Design the underside of a toy's drive turret. It keeps the wheel axle in its bearings and keeps fingers and carpet threads away from the gears, while the wheels reach through to the floor.

All heights are from the axle's centre; the floor is at -13 mm.
- The turret's body above is 48 mm across with 1.6 mm walls, and ends at height 0.
- Its two bearing ribs, at x ±9.5 and 1.6 thick, hold the upper half of a 2.2 mm bore for the 2 mm axle.
- Its two 5.5 mm bosses, at y ±16, end at -1.2 and take 2.6 × 8 screws with heads 4.9 across and 2.2 high.
- Wheels: 26 across, 6 wide, at x ±15.
- Gear on the axle: 12.8 across, between the two ribs. It must turn freely.
- The toy's weight goes into the body. In normal running this part feels only the drive's push, up to 5 N along the floor, and the axle's own weight.
- Nothing may drag on a hard floor.
- Quantity: 100,000 a year.

A shallow dish does the job. Its bottom lies 8.5 mm under the axle, which leaves 4.5 mm to the floor, and its outer corner has a 2.4 mm radius so that it rides over small edges. Its inner face lies 6.9 mm under the axle, 0.5 mm clear of the gear.

Each wheel passes through a slot of 7 by 23.8 mm. That leaves 0.5 mm at each side. At the inner face of the bottom the wheel's chord is 22.0 mm, so 0.9 mm stays free at each end. Apart from the screw wells, the rest of the floor is closed.

Two 1.6 mm ribs carry the lower half of the axle's bore. They stand right under the body's ribs, so the screws close a full bearing.

The screw wells have 1.2 mm sockets that centre on the body's bosses. The heads sit on 1.6 mm of material, deep inside the wells and away from the floor. PA6 is chosen because the steel axle runs directly in it, and injection moulding forms slots, wells and ribs together.

The model, in CadQuery:

```python
"""Turret cover."""

import math
import cadquery as cq

THIN = 1.6
DRAFT = 1.0  # degrees on walls, half of it on ribs and bosses
BOSS_D = 5.5
CLEAR_D = 2.9
WELL_D = 8
WELL_BORE = 5.4
SOCKET = 1.2
TURRET_D = 48
TURRET_LOW = 4.5
WHEEL_D = 26
WHEEL_W = 6
TRACK = 30
TURRET_SCREW_Y = 16
BEARING_X = 9.5
AXLE_Z = WHEEL_D / 2
RUN_D = 2.2
LEAN = math.tan(math.radians(DRAFT))


def turned(points, origin=(0, 0, 0)):
    """A profile of (radius, height) turned about the vertical through origin."""
    return cq.Workplane("XZ", origin=origin).polyline(points).close().revolve(360, (0, 0), (0, 1))


def well(y, length, root):
    """The tube in which a screw's head sits: its body, and its socket for the boss, clearance hole and counterbore."""
    r, s, b = CLEAR_D / 2, BOSS_D / 2 + 0.15, WELL_BORE / 2
    body = [(0, 0), (WELL_D / 2, 0), (WELL_D / 2 - root * LEAN / 2, root), (0, root)]
    bore = [
        (0, SOCKET),
        (s + 0.15, SOCKET),
        (s, 0),
        (r, 0),
        (r, -THIN),
        (b, -THIN),
        (b + length * LEAN / 2, -length),
        (0, -length),
    ]
    return turned(body, (0, y, 0)), turned(bore, (0, y, -SOCKET))


def bearing_rib(x, root):
    """A rib growing with its draft from its tip at z = 0 down to its root."""
    grow = -root * LEAN
    return (
        cq.Workplane("XY", origin=(x, 0, root))
        .rect(THIN + grow, 9 + grow)
        .workplane(offset=-root)
        .rect(THIN, 9)
        .loft(ruled=True)
    )


r, low = TURRET_D / 2, TURRET_LOW - AXLE_Z

cover = turned(
    [(0, low), (r - 0.15, low), (r, 0), (r - THIN, 0), (r - THIN - 0.12, low + THIN), (0, low + THIN)]
)
cover = cover.faces("<Z").edges().fillet(2.4)
cover = cover.edges(cq.selectors.NearestToPointSelector((0, 0, low + THIN))).fillet(0.6)

for x in (BEARING_X, -BEARING_X):
    cover = cover.union(bearing_rib(x, low + 1))

axle_bore = cq.Workplane("YZ").circle(RUN_D / 2).extrude(BEARING_X + 2, both=True)
cover = cover.cut(axle_bore)

wheel_slots = (
    cq.Workplane("XY", origin=(0, 0, low - 1))
    .rarray(TRACK, 1, 2, 1)
    .rect(WHEEL_W + 1, WHEEL_D - 2.2)
    .extrude(THIN + 1.5)
    .edges("|Z")
    .fillet(1.5)
)
cover = cover.cut(wheel_slots)

for y in (TURRET_SCREW_Y, -TURRET_SCREW_Y):
    body, bore = well(y, -low, low + 1)
    cover = cover.union(body).cut(bore)

result = cover
```
